Posts are needed to hold the deck of a quadcopter above its lower plate, with the electronics in between.

- Clear height between the plates: 32 mm.
- Both plates are 2.5 mm thick with 3.2 mm holes. An M3 × 8 screw comes through each plate into the post.
- Load: 97.5 N on the deck. If it sits over one pair of posts, each takes 49 N along its length.
- A plastic bracket has slit sleeves that spring over two of the posts for their full height. The sleeves will be sized to suit, but they need a plain round surface.
- Weight counts, as the craft flies.
- Eight per craft, 4,000 a year.

The sleeves ask for a plain round post, so it is turned from 6 mm bar and needs no spanner flats. Six millimetres leaves 1.5 mm of wall around an M3 thread. On that ring of 21 mm², 49 N is only 2.3 MPa, so strength does not decide the material. Weight does: in steel, the eight posts would weigh about 32 g more than in 6061 aluminium.

The length is 32 mm, face to face. Each end is tapped 7.5 mm deep. The screw enters 8 - 2.5 = 5.5 mm, so it clamps the plate before it runs out of thread. The tap drill goes 1.5 mm deeper, and 14 mm of solid bar remains between the two holes. Chamfers of 0.3 mm on the end edges help the sleeves on. The posts are anodised.

The model, in FreeCAD:

```python
"""Standoff."""

import FreeCAD as App
import Part
from FreeCAD import Vector

STANDOFF_H = 32
STANDOFF_D = 6
STANDOFF_THREAD = 7.5
LEAD = 0.3


def tapped(d, pitch, depth):
    """The room of a blind tapped hole below z = 0: the thread, then the tap drill's bore."""
    bore_depth = depth + 3 * pitch
    thread = Part.makeCylinder(d / 2, depth, Vector(0, 0, -depth))
    bore = Part.makeCylinder((d - pitch) / 2, bore_depth, Vector(0, 0, -bore_depth))
    return thread.fuse(bore).removeSplitter()


post = Part.makeCylinder(STANDOFF_D / 2, STANDOFF_H)
post = post.makeChamfer(LEAD, [e for e in post.Edges if isinstance(e.Curve, Part.Circle)])

room = tapped(3, 0.5, STANDOFF_THREAD)
top = room.translated(Vector(0, 0, STANDOFF_H))
bottom = room.rotated(Vector(0, 0, 0), Vector(1, 0, 0), 180)
post = post.cut(top).cut(bottom)

result = post
Part.show(result)
```
